- Front end of a servo motor: bolts it to the machine and carries the front bearing. 20,000 a year.
- Datum: mounting face z = 0, shaft axis x = y = 0, z into the motor.
- Machine: 80 mm square face, 70 mm bore for a 3 mm pilot (h7), four M5 bolts on a 90 mm circle, on the diagonals, heads behind.
- Housing: end face at z = 10, bore 75 H7, IP65 joint. M4 threads at (−22, 36) and every 90° from there; the cap screws enter from the machine's side and must stay below its face.
- Bearing 20 × 42 × 12, front at z = 4.5. It slides, but must not creep round. A wave washer, 2 mm high, pushes it rearwards with 75 N.
- The 19.8 mm shaft passes through unsealed.
- Winding resin starts at z = 14.2; within 51 mm diameter, at 16.5.
- Bearing load: 552 N radial.

Three locating diameters on one hollow piece, 20,000 times a year: I die-cast it in A380, then turn both sides and drill it.

The pilot's web is 4 mm thick, and six ribs tie the rim to the bearing boss. Where the web meets the rim, a 2.5 mm slope leaves 2.6 mm of metal behind the pilot's corner; a square corner would leave about 1 mm.

The boss is 49 mm across and ends at z = 15.5, 1 mm short of the resin. Its seat is 42 H6, so the ring can slide. A groove 44.5 mm across squeezes a 1.5 mm O-ring to 1.25 mm against the ring, to resist creep.

The rear spigot is 74.97 mm across and 3.5 mm long, with a groove that squeezes a 1 mm O-ring to 0.76 mm.

Notches 5 mm deep sink the 4 mm screw heads 1 mm below the mounting face. The collar behind the 8 mm plate is scooped at the corners for the M5 heads.

The model, in CadQuery:

```python
"""Front flange."""

import math
import cadquery as cq

FRAME = 80
LOBE_R = 4
LOBE_X = 22  # of the eight lobes four take a screw in their middle, and four a blind lightening hole
LOBE_Y = FRAME / 2 - LOBE_R
SCOOP_R = 7.5  # the corners are scooped out for the mounting bolts
CAST_DRAFT = 1.5
CORE_DRAFT = 3
CAST_FILLET = 1
LEAD_IN = 0.4
M3 = 3
M4 = 4
CLEAR = {M3: 3.4, M4: 4.5}
FLANGE_T = 8
FLANGE_R = 4.5
PILOT_D, PILOT_H = 70, 3
BOLT_CIRCLE, BOLT_HOLE = 90, 6
NOTCH_W, NOTCH_DEPTH = 8.4, 5
RECESS_D, RECESS_Z = 32, -1
STEP_D, STEP_Z = 29, 1
SHAFT_HOLE = 23
WEB_Z, WEB_HAUNCH = 1, 2.5  # floor of the cored ring behind the pilot, and its slope up to the rim
FRONT_BOSS_D, FRONT_BOSS_Z = 49, 15.5
CREEP_GROOVE_D = 44.5
CREEP_GROOVE_W = 2
CREEP_Z = 10
RIB_T, RIB_DROP = 2.5, 4
LIGHTENING_D, LIGHTENING_DEPTH = 4.6, 6.5
HOUSING_Z = 10
FRONT_REGISTER = 75
SPIGOT_L, SPIGOT_WALL, SPIGOT_PLAY = 3.5, 2.2, 0.03
O_GROOVE_W = 1.3
O_GROOVE_DEPTH = 0.76
O_GROOVE_AT = 1
FRONT_BEARING, FRONT_BEARING_Z = (20, 42, 12, 27), 4.5  # 6004, sliding
WAVE_FITTED = 2
BODY_SCREWS = [(-LOBE_X, LOBE_Y), (-LOBE_Y, -LOBE_X), (LOBE_X, -LOBE_Y), (LOBE_Y, LOBE_X)]
COVER_SCREWS = [(-x, y) for x, y in BODY_SCREWS]


def tan(degrees):
    return math.tan(math.radians(degrees))


def body_outline(z=0, inset=0):
    """The square with scooped corners and eight lobes."""
    across, flat = FRAME - 2 * inset, 2 * (LOBE_X + LOBE_R - inset)
    reach = flat / 2 + 1
    return (
        cq.Sketch()
        .rect(across, flat)
        .rect(flat, across)
        .clean()
        .vertices(">X or <X or >Y or <Y")
        .fillet(LOBE_R - inset)
        .reset()
        .vertices(cq.selectors.BoxSelector((-reach, -reach, -1), (reach, reach, 1)))
        .fillet(SCOOP_R + inset)
        .reset()
        .moved(cq.Location(cq.Vector(0, 0, z)))
    )


def floor_edges(casting, z):
    """Where walls, ribs and bosses meet the floors at that height."""
    return casting.faces("|Z").filter(lambda f: abs(f.Center().z - z) < 0.01).edges()


def revolved(points):
    """A section of (radius, z) points revolved about z."""
    return cq.Workplane("XZ").polyline(points).close().revolve(360, (0, 0, 0), (0, 1, 0))


def spigot(bore, z, way):
    """A spigot for that bore, with its O-ring groove and lead-in; it stands on z and points the given way."""
    r, root = (bore - SPIGOT_PLAY) / 2, bore / 2 - O_GROOVE_DEPTH
    inner, end = bore / 2 - SPIGOT_WALL, O_GROOVE_AT + O_GROOVE_W
    steps = [(inner - SPIGOT_L * tan(CORE_DRAFT), 0), (r, 0), (r, O_GROOVE_AT), (root, O_GROOVE_AT), (root, end), (r, end),
             (r, SPIGOT_L - LEAD_IN), (r - LEAD_IN, SPIGOT_L), (inner, SPIGOT_L)]
    return revolved([(x, z + way * h) for x, h in steps])


boss_z, floor = FRONT_BOSS_Z, FRONT_BEARING_Z - WAVE_FITTED
ring_r = FRONT_REGISTER / 2 - SPIGOT_WALL - SPIGOT_L * tan(CORE_DRAFT)
foot_r = ring_r - (HOUSING_Z - WEB_Z - WEB_HAUNCH) * tan(CORE_DRAFT)

flange = (
    cq.Workplane("XY", origin=(0, 0, FLANGE_T))
    .placeSketch(cq.Sketch().rect(FRAME, FRAME).vertices().fillet(FLANGE_R).reset())
    .extrude(-FLANGE_T, taper=CAST_DRAFT)
)
# the sides of the body lean in from z = 0
body = (
    cq.Workplane("XY")
    .placeSketch(
        body_outline(FLANGE_T, FLANGE_T * tan(CAST_DRAFT)),
        body_outline(HOUSING_Z, HOUSING_Z * tan(CAST_DRAFT)),
    )
    .loft(ruled=True)
)
pilot = cq.Workplane("XY").circle(PILOT_D / 2).extrude(-PILOT_H).faces("<Z").edges().chamfer(LEAD_IN)
flange = flange.union(body).union(pilot).union(spigot(FRONT_REGISTER, HOUSING_Z, 1))

# cored ring, bearing boss and ribs
flange = flange.cut(
    revolved([(0, WEB_Z), (foot_r - WEB_HAUNCH, WEB_Z), (foot_r, WEB_Z + WEB_HAUNCH), (ring_r, HOUSING_Z), (0, HOUSING_Z)])
)
boss = (
    cq.Workplane("XY", origin=(0, 0, WEB_Z))
    .circle(FRONT_BOSS_D / 2 + (boss_z - WEB_Z) * tan(CAST_DRAFT))
    .extrude(boss_z - WEB_Z, taper=CAST_DRAFT)
)
ribs = (
    cq.Workplane("XY", origin=(0, 0, WEB_Z))
    .polarArray((FRONT_BOSS_D / 2 + ring_r) / 2, 30, 360, 6)
    .rect(ring_r - FRONT_BOSS_D / 2 + RIB_T, RIB_T)
    .extrude(HOUSING_Z - RIB_DROP - WEB_Z, taper=CORE_DRAFT)
)
flange = flange.union(boss).union(ribs)
flange = floor_edges(flange, WEB_Z).fillet(CAST_FILLET)
flange = flange.cut(
    cq.Workplane("XY", origin=(0, 0, HOUSING_Z))
    .pushPoints(COVER_SCREWS)
    .circle(LIGHTENING_D / 2)
    .extrude(-LIGHTENING_DEPTH, taper=CORE_DRAFT)
)

# recess round the shaft, and the seat for wave washer and bearing with its O-ring groove
seat = FRONT_BEARING[1] / 2
flange = flange.cut(
    revolved([(0, -PILOT_H), (RECESS_D / 2, -PILOT_H), (RECESS_D / 2, RECESS_Z), (STEP_D / 2, RECESS_Z), (STEP_D / 2, STEP_Z),
              (SHAFT_HOLE / 2, STEP_Z), (SHAFT_HOLE / 2, floor), (seat, floor), (seat, boss_z - LEAD_IN), (seat + LEAD_IN, boss_z), (0, boss_z)])
)
flange = flange.cut(
    cq.Workplane("XY", origin=(0, 0, CREEP_Z - CREEP_GROOVE_W / 2)).circle(CREEP_GROOVE_D / 2).extrude(CREEP_GROOVE_W)
)

# notches for the heads of the body screws, in a pinwheel
notch = (
    cq.Workplane("XY")
    .center(-LOBE_X, LOBE_Y + NOTCH_W / 2)
    .slot2D(2 * NOTCH_W, NOTCH_W, 90)
    .extrude(NOTCH_DEPTH, taper=CORE_DRAFT)
)
for turn in range(4):
    flange = flange.cut(notch.rotate((0, 0, 0), (0, 0, 1), 90 * turn))

top = cq.Workplane("XY", origin=(0, 0, HOUSING_Z))
flange = flange.copyWorkplane(top).pushPoints(BODY_SCREWS).hole(CLEAR[M4])
flange = flange.copyWorkplane(top).polarArray(BOLT_CIRCLE / 2, 45, 360, 4).hole(BOLT_HOLE)

result = flange
```
